- Lower half of the holder that joins two folding blades to a toy's upper rotor hub.
- Datum: hub axis; x along the blades; z = 0 at the hub's pivots.
- Hub: 3.6 mm, with 1.2 mm pivots along x, reaching 3.4 mm out. The holder rocks 12° about x and teeters 6° across it.
- Blades: eyes 1.7 mm thick with 2.2 mm holes, at x ±14.2, z -0.45 to 1.25. They fold 90° each way and pull 2.5 N each.
- Cap: underside at z 1.3, with 2.1 mm holes at x ±14.2. Its 2.9 mm bosses at x ±6.4 reach down to z -0.2 and take 1.4 x 4 mm screws from below. Its two tongues, 1.2 mm wide at x ±2.5 to ±3.5, reach down to z 0.87 over the hub's pivots and keep them in their seats.
- Two control links with sockets for 1.7 mm balls, centred at (0.9, -6.4) and (-0.9, 6.4), z = 0.
- 200,000 a year.

The blades' pull should pass from one to the other within this piece, so both posts stand on one 1 mm floor, which runs round the hub's opening. They are 2 mm across, which gives 2.5 N / 3.14 mm² = 0.8 MPa of shear, and they rise 1 mm into the cap so that they are held at both ends.

I choose ABS because it is stiff, and the links' small movements must reach the blades.

Round the hub the base is a block up to the seam. Its two seats are 1.4 mm wide and open upward, so the hub simply drops in. Their floors lie 0.2 mm under the pivots and fall away outward at 6°; at full teeter they lie flat on the pivots as stops.

Pockets take the cap's bosses, over a 0.9 mm floor for the screw heads to pull on. The mould parts at z = 0, through the middle of the balls, which leaves their undersides free to draw. Two smaller balls stand nearer the hub.

CAD program (CadQuery, mm):

```python
"""Upper holder base."""

import math
import cadquery as cq

LEAD_IN = 0.3
PLAY = 0.2
CLEAR_D = 1.6
WELL_D = 3.1
HUB_D = 3.6
TRUNNION_D = 1.2
HOLDER_TRUNNION = 3.4
TEETER, SEAT_ROOM = 6, 0.2  # a holder teeters so many degrees, so that its blades follow the control links; the room under its trunnions
HOLDER_W, HOLDER_END_R, HOLDER_BLOCK_R = 8, 2.9, 8.8
HOLDER_BOTTOM, HOLDER_FLOOR, HOLDER_SEAM, HOLDER_TOP = -1.5, -0.5, 1.3, 2.9
BASE_OPENING = (HUB_D + 0.3, 5.1)
SEAT_SLOPE = math.tan(math.radians(TEETER))  # seats and tongues open away from the hub, and lie flat on the trunnions as stops
HOLDER_SCREW_X, HOLDER_SCREW_Z, SPIGOT_FOOT = 6.4, -1.2, -0.2
TRAY_DEPTH = 0.6
BASE_POCKET, POCKET_X = (6, 5.6), 7.6  # round each screw, and open toward the blade
BLADE_X, BLADE_POST_D = 14.2, 2
STUD, SPARE_STUD, SPARE_D = (0.9, 6.4), (-2.1, 4.4), 1.4  # along and across the blades
BALL_D = 1.7
NECK_D = 1


def stud_places(hand, at=STUD):
    return [(way * at[0], -way * hand * at[1]) for way in (1, -1)]


def ball_stud(origin, direction, reach):
    """A ball at the origin, on a neck and a cone that reach back along the direction."""
    neck, r = math.sqrt(BALL_D ** 2 - NECK_D ** 2) / 2, BALL_D / 2
    return (
        cq.Workplane(cq.Plane(origin, direction, (0, 0, 1)))
        .moveTo(-r, 0)
        .threePointArc((0, r), (neck, NECK_D / 2))
        .lineTo(neck + 0.3, NECK_D / 2)
        .lineTo(2.3, 0.95)
        .lineTo(reach, 0.95)
        .lineTo(reach, 0)
        .close()
        .revolve(360, (0, 0), (1, 0))
    )


def holder_outline():
    end = BLADE_X + HOLDER_END_R
    half = [(end, HOLDER_END_R - 0.1), (HOLDER_SCREW_X, HOLDER_W / 2), (-HOLDER_SCREW_X, HOLDER_W / 2), (-end, HOLDER_END_R - 0.1)]
    points = half + [(-x, -y) for x, y in half]
    return (
        cq.Sketch()
        .polygon(points + points[:1])
        .vertices(">X or <X")
        .fillet(HOLDER_END_R - 0.3)
        .reset()
        .vertices(">Y or <Y")
        .fillet(15)
        .reset()
    )


hand = 1

floor = (
    cq.Workplane("XY", origin=(0, 0, HOLDER_BOTTOM))
    .placeSketch(holder_outline())
    .extrude(HOLDER_FLOOR - HOLDER_BOTTOM)
)
block = (
    cq.Workplane("XY", origin=(0, 0, HOLDER_FLOOR))
    .placeSketch(holder_outline())
    .extrude(HOLDER_SEAM - HOLDER_FLOOR)
    .intersect(cq.Workplane("XY").circle(HOLDER_BLOCK_R).extrude(5, both=True))
)
opening = cq.Workplane("XY").box(*BASE_OPENING, 10).edges("|Z").fillet(0.4)
base = floor.union(block).cut(opening)

for way in (1, -1):  # trunnion seats, which take a dab of silicone grease
    slot = (
        cq.Workplane("YZ", origin=(way * BASE_OPENING[0] / 2, 0, 1 + PLAY / 2 - SEAT_ROOM))
        .slot2D(2 + TRUNNION_D + PLAY, TRUNNION_D + PLAY, 90)
        .val()
    )
    run = cq.Vector(way, 0, -SEAT_SLOPE) * (HOLDER_TRUNNION + PLAY - BASE_OPENING[0] / 2)
    seat = cq.Solid.extrudeLinear(slot, [], run)
    base = base.cut(cq.Workplane(obj=seat))

posts = (
    cq.Workplane("XY", origin=(0, 0, HOLDER_FLOOR))
    .pushPoints([(BLADE_X, 0), (-BLADE_X, 0)])
    .circle(BLADE_POST_D / 2)
    .extrude(HOLDER_TOP - TRAY_DEPTH - HOLDER_FLOOR)
    .faces(">Z")
    .edges()
    .chamfer(LEAD_IN)
)
base = base.union(posts)

screws = cq.Workplane("XY", origin=(0, 0, HOLDER_BOTTOM)).pushPoints([(HOLDER_SCREW_X, 0), (-HOLDER_SCREW_X, 0)])
base = base.cut(screws.circle(WELL_D / 2).extrude(HOLDER_SCREW_Z - HOLDER_BOTTOM))
base = base.cut(screws.circle(CLEAR_D / 2).extrude(3))

pockets = (
    cq.Workplane("XY", origin=(0, 0, SPIGOT_FOOT - 0.1))
    .pushPoints([(POCKET_X, 0), (-POCKET_X, 0)])
    .rect(*BASE_POCKET)
    .extrude(3)
    .edges("|Z")
    .fillet(1.4)
)
base = base.cut(pockets)

for x, y in stud_places(hand):
    base = base.union(ball_stud((x, y, 0), (0, -y, 0), 3))
for x, y in stud_places(hand, SPARE_STUD):
    base = base.union(cq.Workplane("XY", origin=(x, y, 0)).sphere(SPARE_D / 2))

result = base
```
